An encoder rides on a machine's shaft, and something must stop its housing from turning without fighting the shaft's movement: 0.08 mm sideways and 0.15 mm endways, at up to 5,000 rpm. The torque to hold is 0.01 N m.

Datum is the housing's front face, on the shaft's axis. The housing is 40 mm across and has three M3 threads, evenly spaced on a 30 mm circle. A turning nose, 14.95 across, sticks out 6.5 mm in front and has clamping screws 3.5 mm out that a key must reach from the side.

The machine's face lies ahead of the nose, at most 13 mm from the datum. It has two M3 threads, opposite each other on a 46 mm circle, for screws with 5.6 mm heads. The fitter needs at least 15° of rotation there to set the index. We make 50,000 encoders a year.

A movement of about a tenth of a millimetre at every turn calls for a spring with no joints to wear. It is stamped from 0.2 stainless spring strip 301 in a progressive die, with inner bend radii of at least 0.8, four thicknesses.

A flat ring with an 18 bore clears the nose by 1.5 a side. Its six 3.4 holes let it be screwed on in steps of 60°. Two wings rise to pads 7.5 out, which leaves 1 mm between nose and machine.

Each wing stands on two legs, 4 wide, folded into a hump 4.2 high. The folds lengthen the leg, so it gives endways and along the wing, while its width resists twist. Across the wings it is stiffer, the price of holding the torque.

The pads' 4 mm slots follow the 46 circle and give 19° of adjustment. The risers stand at 18.9, so the screw heads lie flat. Between the wings the sides are open for the key.

CAD program (CadQuery, mm):

```python
"""Spring bracket. Lies on z = 0, with the wings rising to +z."""

import math

import cadquery as cq

STRIP_T, BEND_R, HUMP_R = 0.2, 0.8, 1.4
PLATE_D, PLATE_BORE, PLATE_FLAT = 38, 18, 12
FIXING_D, FIXING_HOLE_D = 30, 3.4
WING_W, LEG_W, SLIT_W, SLIT_X, SPAN, CORNER_R = 18, 4, 1, 11, 57, 1.5
RISE_X, FALL_X, RISER_X = 12.4, 15.7, 18.9
HUMP_H, VALLEY_H, PAD_H, WINDOW_H, WINDOW_SAG = 4.2, 1, 7.5, 4, 0.7
ROOT_X = RISE_X - BEND_R - STRIP_T / 2
TONGUE_R = RISER_X - 0.7  # the tongues end short of the risers
SLOT_CIRCLE, SLOT_W, SLOT_ARC = 46, 4, 19  # for the machine's M3 screws
WING_LINE = [(x, h - STRIP_T / 2) for x, h in (
    (SLIT_X, STRIP_T), (RISE_X, STRIP_T), (RISE_X, HUMP_H), (FALL_X, HUMP_H),
    (FALL_X, VALLEY_H), (RISER_X, VALLEY_H), (RISER_X, PAD_H), (SPAN / 2, PAD_H))]
WING_RADII = [BEND_R, HUMP_R, HUMP_R, BEND_R, BEND_R, BEND_R]


def flat_plate():
    """The bracket's flat ring, up to the roots of its four legs."""
    tongue = WING_W - 2 * (LEG_W + SLIT_W)
    tongues = (
        cq.Workplane("XY")
        .rect(PLATE_D, tongue)
        .extrude(STRIP_T)
        .intersect(cq.Workplane("XY").circle(TONGUE_R).extrude(STRIP_T))
        .edges("|Z").edges(">Y or <Y")
        .fillet(CORNER_R)
    )
    return (
        cq.Workplane("XY")
        .rect(2 * PLATE_FLAT, PLATE_D + 1)
        .extrude(STRIP_T)
        .intersect(cq.Workplane("XY").circle(PLATE_D / 2).extrude(STRIP_T))
        .edges("|Z")
        .fillet(CORNER_R)
        .union(tongues)
        .rarray(2 * SLIT_X + 3, tongue + SLIT_W, 2, 2)
        .slot2D(3, SLIT_W)
        .cutBlind(STRIP_T)
        .rarray(2 * SLIT_X + 3, WING_W + SLIT_W / 2, 2, 2)  # outer bend reliefs
        .slot2D(3, SLIT_W / 2)
        .cutBlind(STRIP_T)
        .rarray(2 * ROOT_X + 3, WING_W - LEG_W, 2, 2)
        .rect(3, LEG_W)
        .cutBlind(STRIP_T)
    )


def pad_outline():
    """A wing seen along the axis, with its curved slot."""
    inner, outer = (SLOT_CIRCLE - SLOT_W) / 2, (SLOT_CIRCLE + SLOT_W) / 2
    c, s = math.cos(math.radians(SLOT_ARC / 2)), math.sin(math.radians(SLOT_ARC / 2))
    return (
        cq.Workplane("XY")
        .rect(SPAN, WING_W, centered=(False, True))
        .extrude(PAD_H)
        .intersect(cq.Workplane("XY").circle(SPAN / 2).extrude(PAD_H))
        .edges("|Z").edges(">Y or <Y").edges(">X")
        .fillet(CORNER_R)
        .moveTo(inner * c, -inner * s)
        .threePointArc((inner, 0), (inner * c, inner * s))
        .tangentArcPoint((outer * c, outer * s), relative=False)
        .threePointArc((outer, 0), (outer * c, -outer * s))
        .tangentArcPoint((inner * c, -inner * s), relative=False)
        .close()
        .cutBlind(PAD_H)
    )


def wing_section():
    """A wing seen from the side: hump, valley, riser and pad."""
    points = [cq.Vector(x, z) for x, z in WING_LINE]
    line = cq.Workplane("XZ").moveTo(*WING_LINE[0])
    for before, corner, after, r in zip(points, points[1:], points[2:], WING_RADII):
        start = corner + (before - corner).normalized() * (r + STRIP_T / 2)
        end = corner + (after - corner).normalized() * (r + STRIP_T / 2)
        line = line.lineTo(start.x, start.y).tangentArcPoint((end.x, end.y), relative=False)
    return line.lineTo(*WING_LINE[-1]).offset2D(STRIP_T / 2)


plate, pad, section, half = flat_plate(), pad_outline(), wing_section(), WING_W / 2 - LEG_W

# the window's arched end in the riser
window = (
    cq.Workplane("YZ")
    .moveTo(-half, WINDOW_H)
    .lineTo(-half, 0)
    .lineTo(half, 0)
    .lineTo(half, WINDOW_H)
    .threePointArc((0, WINDOW_H - WINDOW_SAG), (-half, WINDOW_H))
    .close()
    .extrude(SPAN / 2)
    .edges("|X").edges(">Z")
    .fillet(SLIT_W / 2)
)

wing = (
    section.extrude(WING_W / 2, both=True)
    .intersect(pad)
    .cut(
        cq.Workplane("XY").box(
            FALL_X + RISER_X, 2 * half, PAD_H, centered=(True, True, False)
        )
    )  # leaves two legs
    .cut(window)
)

bracket = (
    plate.moveTo(0, 0)
    .circle(PLATE_BORE / 2)
    .cutBlind(STRIP_T)
    .polarArray(FIXING_D / 2, 0, 360, 6)
    .circle(FIXING_HOLE_D / 2)
    .cutBlind(STRIP_T)
    .union(wing)
    .union(wing.mirror("YZ"))
)

result = bracket
```
